This ring ends the folding of a robot's elbow. It is fixed to the forearm, surrounds the reducer and carries two steel strikers, Ø50 x 25 with M10 studs. In a runaway, one meets a buffer on the lower arm with about 118 kN.

Datum: elbow axis and the forearm's face, depths measured from that face.
- Forearm: sixteen M8 threads on Ø286, 12° either side of every 45° from the arm's line.
- Strikers: back to back, 236 mm out on a line 16° above the arm, seats 96 apart, depth 43.
- Reducer: carrier Ø256 down to 22; turning case Ø305 from 53 to 88, with screw heads on Ø280 from 41.
- Lower arm: its face turns past at 88.
- Zeroing cartridge M8: radial, seat at radius 182, depth 63, 26° below the strikers' line.

Make 300 a year.

The buffer puts 118 kN x 0.236 m = 28 kN m on the ring. Sixteen M8 screws at about 25 kN resist only 16 x 25 x 0.15 x 0.143 = 8.6 kN m by friction. Eight Ø12 dowels therefore share the load, in holes drilled and reamed with ring and forearm screwed together.

Ductile iron suits the blow, and sand casting gives ring and striker block in one piece. A saddle blends the block into the ring. The block is forked by a notch 32 mm wide.

The flange against the forearm is 12 mm thick. Its bore of Ø258 clears the carrier by 1 mm all round. Below it, the wall stands outside the turning case, and the ring ends at a depth of 84, which leaves 4 mm to the lower arm. The striker seats are spot-faced, since their position sets the stopping angle.

The part in CadQuery (millimetres):

```python
"""Stop ring of axis 3, the elbow. z is that axis, with the forearm's face at z = -97 and depths running down from it; x runs through the striker block, 16 degrees above the forearm."""

from math import acos, atan2, cos, pi, radians, sin, tan
import cadquery as cq

DRAFT, STOCK = 1.5, 4  # of the sand castings


def polar(r, angle):
    return (r * cos(radians(angle)), r * sin(radians(angle)))


def top(z):
    """A face at height z that looks up."""
    return cq.Workplane("XY", origin=(0, 0, z))


def outline(work, *corners):
    """A polygon; a corner (x, y, r) is rounded with radius r."""
    points, spans = [cq.Vector(*c[:2]) for c in corners], []
    for k, corner in enumerate(corners):
        p = points[k]
        if len(corner) < 3:
            spans.append([p])
            continue
        a, b = (points[k - 1] - p).normalized(), (points[(k + 1) % len(points)] - p).normalized()
        half, r = acos(a.dot(b)) / 2, corner[2]
        spans.append([p + a * (r / tan(half)), p + (a + b).normalized() * (r / sin(half) - r), p + b * (r / tan(half))])
    return joined(work, spans)


def belt(work, circles, grow=0):
    """The outline that runs anticlockwise round circles (x, y, r), grown by grow; a negative r is a hollow."""
    discs = [(cq.Vector(x, y), r + grow) for x, y, r in circles]
    leave = [atan2((b - a).y, (b - a).x) - acos((r - s) / (b - a).Length) for (a, r), (b, s) in zip(discs, discs[1:] + discs[:1])]
    spans = []
    for k, (centre, r) in enumerate(discs):
        sweep = (leave[k] - leave[k - 1]) % (2 * pi) - (2 * pi if r < 0 else 0)
        spans.append([centre + cq.Vector(cos(t), sin(t)) * r for t in (leave[k - 1] + sweep * f for f in (0, 0.5, 1))])
    return joined(work, spans)


def joined(work, spans):
    """The wire through corner points and three-point arcs, joined by straight lines."""
    spans = [[(p.x, p.y) for p in span] for span in spans]
    work = work.moveTo(*spans[0][0])
    for k, span in enumerate(spans):
        if k:
            work = work.lineTo(*span[0])
        if len(span) == 3:
            work = work.threePointArc(span[1], span[2])
    return work.close()


def turned(*profile, arc=360):
    """A profile of corners (r, z) or (r, z, radius), revolved about z."""
    return outline(cq.Workplane("XZ"), *profile).revolve(arc, (0, 0, 0), (0, 1, 0))


def lean(height):
    """What a drafted wall loses over its height."""
    return abs(height) * tan(radians(DRAFT))


def slab(circles, root, tip, edge=0):
    """A drafted plate round circles, largest at root, with the edge of its tip, the low end, rounded."""
    ends = [belt(top(root), circles).val(), belt(top(tip), circles, -lean(tip - root)).val()]
    plate = cq.Workplane(obj=cq.Solid.makeLoft(ends, True))
    return plate.faces("<Z").edges().fillet(edge) if edge else plate


TAP_ROOM = 2.5  # pitches under the tap


def tapped(at, d, pitch, depth):
    """A threaded hole at its nominal diameter, with the drill's end below it."""
    drill, deep = round(d - pitch + 0.01, 1), depth + TAP_ROOM * pitch
    hole = turned(
        (0, -deep - drill / 2 / tan(radians(118 / 2))),
        (drill / 2, -deep),
        (drill / 2, -depth),
        (d / 2, -depth),
        (d / 2, 0),
        (0, 0),
    )
    return hole.val().moved(at.location)


CARRIER_D = 256  # of the reducer
DOWEL_D = 12
DOME_FAR = -185
STOP_AT, STOP_R, STOP_Z, STOP_W, STOP_OUT = 16, 236, -140, 96, 276  # axis 3 stop: angle above the forearm; the strikers' place; the block
STRIKER_D = 50
STRIKER_STUD = 10
STRIKER_STUD_L = 18
HEAD_HALF = 97
STOP_SCREWS = [polar(143, side + step) for side in range(0, 360, 45) for step in (-12, 12)]
DOWEL_CIRCLE = 280
STOP_FLANGE = 12
ZERO_3_R, ZERO_3_AT, ZERO_3_Z = 182, -26, -160  # axis 3 is zeroed square to the lower arm
STOP_RING_FACE = cq.Plane((0, 0, -HEAD_HALF), (*polar(1, -STOP_AT), 0), (0, 0, 1))  # x along the forearm
STRIKER_SEATS = [cq.Plane((STOP_R, side * STOP_W / 2, STOP_Z), (0, 0, 1), (0, side, 0)) for side in (1, -1)]

# casting
far, end, inside = STOCK - HEAD_HALF, DOME_FAR + 4, -HEAD_HALF - STOP_FLANGE - 3
half = STOP_W / 2 + STOCK

body = turned((123, far), (171, far), (169, -146, 4), (163, -148, 2), (162, end), (157, end), (154.5, inside, 3), (124, inside))
lug = slab([(168, -half + 4, 4), (STOP_OUT - 4, -half + 4, 4), (STOP_OUT - 4, half - 4, 4), (168, half - 4, 4)], far, end + 1, 3)
lug = lug.intersect(
    outline(cq.Workplane("XZ"), (150, end), (STOP_OUT, end, 40), (STOP_OUT + 1, far), (150, far)).extrude(STOP_W, both=True)
)  # rounded toward the lower arm
saddle = turned((160, far), (184, far), (181, end + 2, 3), (160, end + 2), arc=66).rotate((0, 0, 0), (0, 0, 1), -33)
blend = slab(
    [(156, -82, 4), (193, -74, -24), (204, -42, 4), (204, 42, 4), (193, 74, -24), (156, 82, 4), (0, 0, -164)], far, end + 3
)  # blends the block into it
core = slab([(222, 0, 14), (STOP_OUT + 40, 0, 14)], far, -156, 8)

stop = body.union(lug).union(saddle).union(blend).cut(core)

# turned faces and the way for the carrier
face = top(-HEAD_HALF).circle(570 / 2).extrude(12)
carrier_way = top(-HEAD_HALF).circle((CARRIER_D + 2) / 2).extrude(-17)
screw_face = top(-HEAD_HALF - STOP_FLANGE).circle(304 / 2).extrude(-12)

# notch and recess in the end of the block
notch = (
    cq.Workplane(cq.Plane((STOP_OUT + 1, 0, -118), (0, 0, 1), (1, 0, 0)))
    .rect(90, 32)
    .extrude(-45)
    .edges("|X")
    .fillet(15)
)
recess = cq.Workplane(cq.Plane((STOP_OUT + 1, 0, -148), (0, 0, 1), (1, 0, 0))).circle(52 / 2).extrude(-15)

# strikers
striker_faces = [cq.Workplane(seat).circle((STRIKER_D + 6) / 2).extrude(12) for seat in STRIKER_SEATS]
striker_threads = [tapped(seat, STRIKER_STUD, 1.5, STRIKER_STUD_L + 3) for seat in STRIKER_SEATS]

# holes through the flange
screw_holes = cq.Workplane(STOP_RING_FACE).pushPoints(STOP_SCREWS).circle(9 / 2).extrude(-STOP_FLANGE - 2)
dowel_holes = (
    cq.Workplane(STOP_RING_FACE)
    .polarArray(DOWEL_CIRCLE / 2, 0, 360, 8)
    .circle(DOWEL_D / 2)
    .extrude(-STOP_FLANGE - 2)
)

# zeroing cartridge
zero_seat = cq.Plane((*polar(ZERO_3_R, ZERO_3_AT), ZERO_3_Z), (0, 0, 1), (*polar(1, ZERO_3_AT), 0))
zero_pin = cq.Workplane(zero_seat).circle(6.5 / 2).extrude(-(26 + 3))
zero_thread = tapped(zero_seat, 8, 1.25, 12)

for tool in (
    face,
    carrier_way,
    screw_face,
    notch,
    recess,
    *striker_faces,
    screw_holes,
    dowel_holes,
    zero_pin,
    *striker_threads,
    zero_thread,
):
    stop = stop.cut(tool, clean=False)

result = stop
```
